- Wheel centre for a 4 kg skid-steered rover, between a rubber tyre and a driven hub; 800 a year.
- Datum: the wheel's middle plane on its axis, outward positive.
- Hub: 12 mm hexagon, corners cut to 13 mm diameter, 5 mm long, with its flat end at +0.5. Behind the hexagon the hub is 15 mm across. An M5 × 12 screw with a 1 mm washer, 10 mm across, clamps the wheel; the hub's thread is 9.5 mm deep.
- Tyre: two beads of 73 mm free bore, each 3 mm wide, 56 mm over their outer sides, to be glued. A foam ring sits between them.
- Loads: 1.4 N m at stall, 170 N in a kerb drop, and sideways scrub in every turn.
- Wet and gritty; mass counts four times.

Sideways scrub tries to roll the beads off, so they need a tight seat and lips. The seat is 74 mm, which stretches the 73 mm beads, and 56 mm wide. At each end stands a lip 78 mm across and 2 mm wide. Stall puts 1.4 / 0.037 = 38 N on the glue, under 0.03 MPa over both beads.

It is turned from 6061-T6 bar and anodised. The barrel is bored to 70 mm, leaving 2 mm of wall.

A 7 mm disc in the middle carries the hexagon socket, 4 mm deep and 12.1 mm across flats. An end mill can't cut sharp corners, so they have a 2 mm radius, which the hub's cut corners clear. The remaining 3 mm is clamped between hub and washer, and the screw gets 8 mm of thread.

Six 16 mm holes on a 44 mm circle take 23 g out of the disc and leave 6 mm spokes.

The model, in OpenSCAD:

```openscad
// Rim. The hexagon opens toward -z, the body's side.

$fn = 192;
eps = 0.01;

CLEAR = 5.5;  // clearance hole; the wheel's screw is M5
SEAT_D = 74;
SEAT_W = 56;
RIM_D = 78;
RIM_W = 60;
RIM_BORE = 70;
DISC_T = 7;
DISC_HOLES = 6;
DISC_HOLE_D = 16;
DISC_PCD = 44;
// 12 mm wheel hexagon
HEX_AF = 12;
HEX_PLAY = 0.1;
HEX_DEPTH = 4;
HEX_R = 2;

module socket() {
    translate([0, 0, -DISC_T / 2 - eps])
        linear_extrude(HEX_DEPTH + eps)
            offset(r = HEX_R) offset(delta = -HEX_R)
                circle(d = (HEX_AF + HEX_PLAY) / cos(30), $fn = 6);
}

module rim() {
    difference() {
        union() {
            cylinder(h = RIM_W, d = SEAT_D, center = true);
            for (z = [-RIM_W / 2, SEAT_W / 2])
                translate([0, 0, z])
                    cylinder(h = (RIM_W - SEAT_W) / 2, d = RIM_D);
        }
        for (z = [-RIM_W / 2 - eps, DISC_T / 2])
            translate([0, 0, z])
                cylinder(h = (RIM_W - DISC_T) / 2 + eps, d = RIM_BORE);
        cylinder(h = DISC_T + 2 * eps, d = CLEAR, center = true);
        for (i = [0 : DISC_HOLES - 1])
            rotate([0, 0, i * 360 / DISC_HOLES])
                translate([DISC_PCD / 2, 0, 0])
                    cylinder(h = DISC_T + 2 * eps, d = DISC_HOLE_D, center = true);
        socket();
    }
}

rim();
```
